This case hangs under a drone and houses a survey radio. Datum: underside, x forward. The radio, 220 x 122 x 76 mm and 1.25 kg, with 18 mm fins on top, slides in from the rear to centre on x -25. Each side has M3 threads at -63, -14, 9 and 32 mm from its centre, 58 mm up, and at -40, 5 mm up. Above, a 100 x 76 mm hanger plate at z 142 has M4 screws at (±41, ±29) and carries 100 N. A display frame closes the rear at x -172, on M3 at (±66, 28) and (±62, 130). A nose with an 18 m³/h fan slips over the front, x 102 to 118, with M3 each side at x 110, z 51, 67, 83 and 99. Six M3 pillars stand below at x -166, -52 and 54, y ±58. Leads enter the roof at (-140, 30), M12, and the floor at x -150. The radio gives off 45 W. Fifty yearly.

Bosses, rails and vents on every side would need a costly mould, so I print the case in PA12 powder, standing on its rear end. The body is a 290 mm long tube, open at both ends, with a 2.5 mm wall.

The rear is 142 mm high for the display frame, and the roof falls to 124 mm at the front, still clear of the fins. A pad rises from the sloping roof to meet the hanger plate level. It is hollow inside, with thick ends for the M4 inserts, which carry 25 N each.

The radio slides in on two floor rails, their tops at z 8, between wall pads that leave 0.2 mm a side. Its screws then pull against solid pads, not against a free wall. Bands and a frame, 2 mm proud, stiffen the long sides.

Twelve slots on each side near the rear let air in, 720 mm² in all. The fan draws it forward past the fins; at its full 18 m³/h, 45 W warms the air by about 7.5 K. The slots will throttle that flow, so the real rise is to be measured.

The model, in build123d:

```python
"""Payload case."""

from build123d import *

CLEAR = {3: 3.4, 4: 4.5}  # clearance holes
PRINT_PLAY = 0.4
INSERTS = {3: 4, 4: 6}  # length of a heat-set insert; its hole is 1 wider than its thread
MOUNT = (100, 76, 12)
MOUNT_CORNER = 8
MOUNT_SCREWS = (41, 29)
CASE_W, CASE_WALL, CASE_CORNERS = 142, 2.5, (8, 20)
CASE_ROWS = [(-172, 142), (-120, 142), (-55, 129), (90, 124), (118, 124)]  # x, height
(CASE_REAR, CASE_H), (CASE_FRONT, CASE_FRONT_H) = CASE_ROWS[0], CASE_ROWS[-1]
CASE_VENTS, CASE_FLOOR_RAIL, CASE_GLAND = 12, 8, (-140, 30)
RADIO = (220, 122, 76)
RADIO_SCREW_X, RADIO_SCREW_Z, RADIO_LOW_SCREW = (-88, -39, -16, 7), 66, (-65, 13)
SIDE_PLATES_X, SIDE_PLATE_Z, SIDE_PLATE_T = [(-146, -80), (-50, 26)], (61, 90), 1
BEZEL_SCREWS = [(66, 28), (62, 130)]
NOSE_SCREW_X, NOSE_SCREW_Z = 110, (51, 67, 83, 99)
STANDOFF_X, STANDOFF_Y = (-166, -52, 54), 58
FRONT_END_LEAD_X, FRONT_END_LEAD_HOLE = -150, 12
ON_FLOOR = (Align.CENTER, Align.CENTER, Align.MIN)
HANGING = (Align.CENTER, Align.CENTER, Align.MAX)
FLIP = Rot(180, 0, 0)


def corners(x, y):
    return [(x, y), (-x, y), (-x, -y), (x, -y)]


def bore(places, d, depth, back=0.0):
    """A hole at each place, along its -z, begun `back` above it."""
    with BuildPart(mode=Mode.PRIVATE) as holes:
        with Locations(*[place * Pos(0, 0, back) for place in places]):
            Cylinder(d / 2, depth + back, align=HANGING)
    return holes.part


def rounded_block(size, corner, edge=0.0):
    with BuildPart(mode=Mode.PRIVATE) as block:
        with BuildSketch():
            RectangleRounded(size[0], size[1], corner)
        extrude(amount=size[2])
        if edge:
            fillet(block.faces().sort_by(Axis.Z)[-1].edges(), edge)
    return block.part


def case_section(x, height, grow=0.0):
    with BuildSketch(Plane.YZ.offset(x), mode=Mode.PRIVATE) as section:
        with Locations((0, height / 2)):
            Rectangle(CASE_W + 2 * grow, height + 2 * grow)
        fillet(section.vertices().group_by(Axis.Y)[0], CASE_CORNERS[0] + grow)
        fillet(section.vertices().group_by(Axis.Y)[-1], CASE_CORNERS[1] + grow)
    return section.sketch


def case_skin(grow=0.0):
    with BuildPart(mode=Mode.PRIVATE) as skin:
        loft([case_section(x, height, grow) for x, height in CASE_ROWS], ruled=True)
    return skin.part


def on_sides(spots, y):
    """Places at (x, z) on both sides, z outward."""
    return [Pos(x, side * y, z) * Rot(-90 * side, 0, 0) for side in (1, -1) for x, z in spots]


def on_rear(spots, x):
    return [Pos(x, y, z) * Rot(0, -90, 0) for y, z in spots]


BEZEL_HOLES = [(side * y, z) for y, z in BEZEL_SCREWS for side in (1, -1)]
NOSE_HOLES = [(NOSE_SCREW_X, z) for z in NOSE_SCREW_Z]
RADIO_HOLES = [*[(x, RADIO_SCREW_Z) for x in RADIO_SCREW_X], RADIO_LOW_SCREW]
RADIO_SCREW_SEATS = on_sides(RADIO_HOLES, CASE_W / 2 + SIDE_PLATE_T)
STANDOFF_HOLES = [(x, side * STANDOFF_Y) for side in (1, -1) for x in STANDOFF_X]
CASE_INSERTS_M3 = on_rear(BEZEL_HOLES, CASE_REAR) + on_sides(NOSE_HOLES, CASE_W / 2) + [Pos(x, y) * FLIP for x, y in STANDOFF_HOLES]
CASE_INSERTS_M4 = [Pos(x, y, CASE_H) for x, y in corners(*MOUNT_SCREWS)]
GLAND_SEAT = Pos(*CASE_GLAND, CASE_H)

half = CASE_W / 2
with BuildPart() as case:
    add(case_skin())
    with Locations((0, 0, CASE_H - 22)):  # pad for the mounting plate
        add(rounded_block((MOUNT[0], MOUNT[1], 22), MOUNT_CORNER))
    with BuildSketch(Plane.XZ):  # frame, ribs and bands on both sides
        with Locations((-65, 51)):
            RectangleRounded(32, 80, 4)
            RectangleRounded(22, 70, 2, mode=Mode.SUBTRACT)
        for x0, x1, z in ((-150, 98, 13), (-14, 98, 40), (-14, 98, 51), (-150, -80, 58), (30, 98, 88)):
            with Locations(((x0 + x1) / 2, z)):
                Rectangle(x1 - x0, 4)
        with Locations((-151, 60)):
            Rectangle(4, 98)
        with Locations(RADIO_LOW_SCREW):
            Circle(4.7)
    extrude(amount=half + 2, both=True)
    with BuildSketch(Plane.XZ):  # raised plates on each side of the frame
        for x0, x1 in SIDE_PLATES_X:
            with Locations(((x0 + x1) / 2, sum(SIDE_PLATE_Z) / 2)):
                Rectangle(x1 - x0, SIDE_PLATE_Z[1] - SIDE_PLATE_Z[0])
    extrude(amount=half + SIDE_PLATE_T, both=True)
    add(case_skin(-CASE_WALL), mode=Mode.SUBTRACT)
    with Locations((0, 0, CASE_H - CASE_WALL)):
        Box(MOUNT[0] - 32, MOUNT[1] - 6, 24, align=HANGING, mode=Mode.SUBTRACT)
    for side in (1, -1):  # floor rails and wall pads that the radio slides between
        with Locations(((CASE_REAR + CASE_FRONT) / 2, side * STANDOFF_Y, 1)):
            Box(CASE_FRONT - CASE_REAR, 8, CASE_FLOOR_RAIL - 1, align=ON_FLOOR)
        pad = half - 1 - (RADIO[1] + PRINT_PLAY) / 2
        with Locations(*[(x, side * (half - 1 - pad / 2), z) for x, z in RADIO_HOLES]):
            Box(10, pad, 9)
        with Locations((NOSE_SCREW_X, side * (half - 4.5), sum(NOSE_SCREW_Z) / len(NOSE_SCREW_Z))):
            Box(10, 7, NOSE_SCREW_Z[-1] - NOSE_SCREW_Z[0] + 8)
    with Locations(*on_rear(BEZEL_HOLES, CASE_REAR)):
        Cylinder(4.5, 10, align=HANGING)
    with Locations((CASE_REAR + 10, 0, 86)):  # air inlets
        with Locations(*[(0, 0, 5.5 * (k - (CASE_VENTS - 1) / 2)) for k in range(CASE_VENTS)]):
            Box(12, 2 * CASE_W, 2.5, mode=Mode.SUBTRACT)
    add(bore(CASE_INSERTS_M3, 4, INSERTS[3] + 2.5), mode=Mode.SUBTRACT)
    add(bore(CASE_INSERTS_M4, 5, INSERTS[4] + 3), mode=Mode.SUBTRACT)
    add(bore(RADIO_SCREW_SEATS, CLEAR[3], 12), mode=Mode.SUBTRACT)
    add(bore(RADIO_SCREW_SEATS, 6.4, 0, back=2), mode=Mode.SUBTRACT)
    add(bore([GLAND_SEAT], 12 + PRINT_PLAY, 12), mode=Mode.SUBTRACT)
    add(bore([Pos(FRONT_END_LEAD_X, 0) * FLIP], FRONT_END_LEAD_HOLE, 4), mode=Mode.SUBTRACT)

result = case.part
```
